The fixed magnet of a spring-applied motor brake. It pulls an armature off a friction disc, and carries the whole brake.

Datum: shaft axis and rear seat; angles seen from the shaft's output end.
- A 14.2 mm shaft turns through it.
- Armature: 54 mm across, its rear face 17.95 mm ahead of the seat when applied, 0.15 mm from this part.
- Coil: 27.2 mm bore, 40.8 outside, 13.6 long, 235 ampere-turns at worst. Its terminal lug, 4.4 mm wide, reaches a radius of 25.4 mm at 90°.
- Six springs, 3.8 mm across, 11 mm long when fitted, on a 47 mm circle from 0°; together up to 106 N. Release must work up to a 0.25 mm gap.
- M2.5 screws: from the front on the 47 mm circle at 30, 150 and 270°, reaching 6.3 mm in; from behind on a 45 mm circle at 75, 195 and 315°, reaching 5.4 mm.
- Housing bore 54.2 mm.
- A 28 mm bearing ring, 0.6 mm behind the seat, must not creep forward.
- 20,000 a year.

The body is a magnetic path, so it is iron. I sinter it from plain powder without carbon: the ring-shaped pocket and the lead slot come straight from the die, and only holes and the pole face are machined.

It is 54 mm across and 17.8 mm long. The pocket, 27 to 41 mm and 14 mm deep, takes the coil below the pole face. The floor is 3.8 mm thick, so flux leaving the inner pole has π × 27 × 3.8 = 322 mm², close to the pole's own 386. I expect about 115 N at 0.25 mm, against 106 N of springs. That margin is thin and must be tested.

The springs stand in 4 mm holes 10.85 mm deep, in the outer pole. A 5 mm slot lets the coil's lug out. The threads are 7 mm deep.

On the back, a ring 0.5 mm high and 24 to 27.6 mm across stops 0.1 mm short of the bearing's outer ring and backs it up.

CAD program (build123d, mm):

```python
"""Brake body."""

from math import cos, radians, sin, tan
from build123d import *

M3 = 3
M2_5 = 2.5
M2 = 2
PITCH = {M2: 0.4, M2_5: 0.45, M3: 0.5}
BRAKE_D, BRAKE_PCD, BRAKE_BORE, BRAKE_BODY_L = 54, 47, 15.4, 17.8
BRAKE_NOSE = (24, 27.6, 0.5)  # a ring that stands just ahead of the rear bearing's outer ring: bore, outside, height
POCKET_IN = 27
POCKET_OUT = 41
POCKET_DEPTH = 14
SPACER_ANGLES = (30, 150, 270)
BRAKE_SCREW_ANGLES = (75, 195, 315)
BRAKE_SCREW_PCD = 45
LEAD_ANGLE = 90
LEAD_SLOT_W = 5
SPRINGS = 6
SPRING_FITTED = 11
SPRING_HOLE = 4
BRAKE_GAP = 0.15
BODY_TAP_DEPTH = 7


def polar(r, angle):
    return r * cos(radians(angle)), r * sin(radians(angle))


def slope(length, angle):
    return length * tan(radians(angle))


def lathe_section(*points):
    """A half section of (radius, z) points, to revolve about Z."""
    with BuildSketch(Plane.XZ) as section:
        Polygon(*points, align=None)
    return section.sketch


def drill_depth(d, depth):
    """To the drill's point, under a thread of that depth."""
    return depth + 1.6 * PITCH[d] + slope((d - PITCH[d]) / 2, 20)


def tapped_hole(d, depth):
    """A blind thread from z = 0 down, with the tap drill's hole below it."""
    core, point = (d - PITCH[d]) / 2, -drill_depth(d, depth)
    with BuildPart() as hole:
        revolve(lathe_section((0, 0), (d / 2, 0), (d / 2, -depth), (core, -depth), (core, point + slope(core, 20)), (0, point)))
    return hole.part


def brake_body_blank(stock=0):
    """As pressed: the pole face is at z = stock."""
    back, rim = -BRAKE_BODY_L, BRAKE_D / 2
    with BuildPart() as body:
        revolve(lathe_section((BRAKE_BORE / 2, stock), (POCKET_IN / 2, stock), (POCKET_IN / 2, -POCKET_DEPTH), (POCKET_OUT / 2, -POCKET_DEPTH), (POCKET_OUT / 2, stock),
                              (rim, stock), (rim, back), (BRAKE_BORE / 2, back)))
        revolve(lathe_section((BRAKE_NOSE[0] / 2 - 0.2, back), (BRAKE_NOSE[0] / 2, back - BRAKE_NOSE[2]), (BRAKE_NOSE[1] / 2 - 0.2, back - BRAKE_NOSE[2]), (BRAKE_NOSE[1] / 2, back)))
        with BuildSketch(Plane.XY.offset(-POCKET_DEPTH)):
            with Locations(Rot(0, 0, LEAD_ANGLE) * Pos(BRAKE_PCD / 2, 0)):
                Rectangle(10, LEAD_SLOT_W)
        extrude(amount=POCKET_DEPTH + 1, mode=Mode.SUBTRACT)
    return body.part


with BuildPart() as body:
    add(brake_body_blank())
    with PolarLocations(BRAKE_PCD / 2, SPRINGS):
        Hole(SPRING_HOLE / 2, SPRING_FITTED - BRAKE_GAP)
    with PolarLocations(BRAKE_PCD / 2, 3, SPACER_ANGLES[0]):
        add(tapped_hole(M2_5, BODY_TAP_DEPTH), mode=Mode.SUBTRACT)
    with Locations(*[Pos(*polar(BRAKE_SCREW_PCD / 2, a), -BRAKE_BODY_L) * Rot(180, 0, 0) for a in BRAKE_SCREW_ANGLES]):
        add(tapped_hole(M2_5, BODY_TAP_DEPTH), mode=Mode.SUBTRACT)

result = body.part
```
